The brush roller of a floor robot needs a body that carries two rows of bristle tufts and, between them, two moulded-on rubber blades, all sweeping dirt toward the middle at 1,100 rpm with up to 0.11 N m. Measured from the middle of its length, plugs with 13.9 mm spigots, 5 mm long, are cemented into both ends with their flanges at 82 mm, and a fixed guard wire crosses at 29 mm on either side, 15.6 mm from the axis. The tufts are 2.5 mm thick, held by wire anchors, and reach a radius of 19.7 mm; yearly need is 50,000.

A plain tube does this, and extruded ABS tube sawn to 164 mm needs no mould. It takes cement, and the tufting machine drills it as it goes.

The tube is 20 mm outside, which leaves 5.6 mm to the guard wires. The 3 mm wall is there for the tufts' anchors: 0.11 N m stresses it by only about 0.1 MPa.

There are 44 holes of 2.5 mm, in two opposite rows at a pitch of 6.5 mm. Each row turns by 52° from the middle to the end, mirrored on the other half, so it forms a V. The holes leave a gap from 24 to 34 mm for each wire. The last hole ends at 75.6 mm, clear of the spigots, which begin at 77 mm.

The model, in FreeCAD:

```python
"""Roller tube."""

import FreeCAD as App
import Part
from FreeCAD import Vector

SIDES = (1, -1)
TUBE_D = 20
TUBE_WALL = 3
TUBE_HALF = 82
TWIST = 30
TUFT_ROWS, TUFT_D = [3.25 + 6.5 * k for k in range(4)] + [35.3 + 6.5 * k for k in range(7)], 2.5


def rod(x, y, d, z0, z1):
    return Part.makeCylinder(d / 2, z1 - z0, Vector(x, y, z0))


def spun(angle, x=0, y=0, z=0):
    return App.Placement(Vector(x, y, z), App.Rotation(Vector(0, 0, 1), angle))


def twist(z):
    """How far a row is turned at z along the roller: a V that feeds the middle."""
    return TWIST * (2 * abs(z) / TUBE_HALF - 1)


RADIAL = App.Placement(Vector(0, 0, 0), App.Rotation(Vector(0, 1, 0), 90))
TUFT_FRAMES = [spun(twist(z) + row, z=side * z) * RADIAL for row in (90, 270) for z in TUFT_ROWS for side in SIDES]

tube = rod(0, 0, TUBE_D, -TUBE_HALF, TUBE_HALF)
tube = tube.cut(rod(0, 0, TUBE_D - 2 * TUBE_WALL, -TUBE_HALF - 1, TUBE_HALF + 1))
tube = tube.cut([rod(0, 0, TUFT_D, 5, 12).transformed(place.toMatrix()) for place in TUFT_FRAMES])

result = tube
Part.show(result)
```
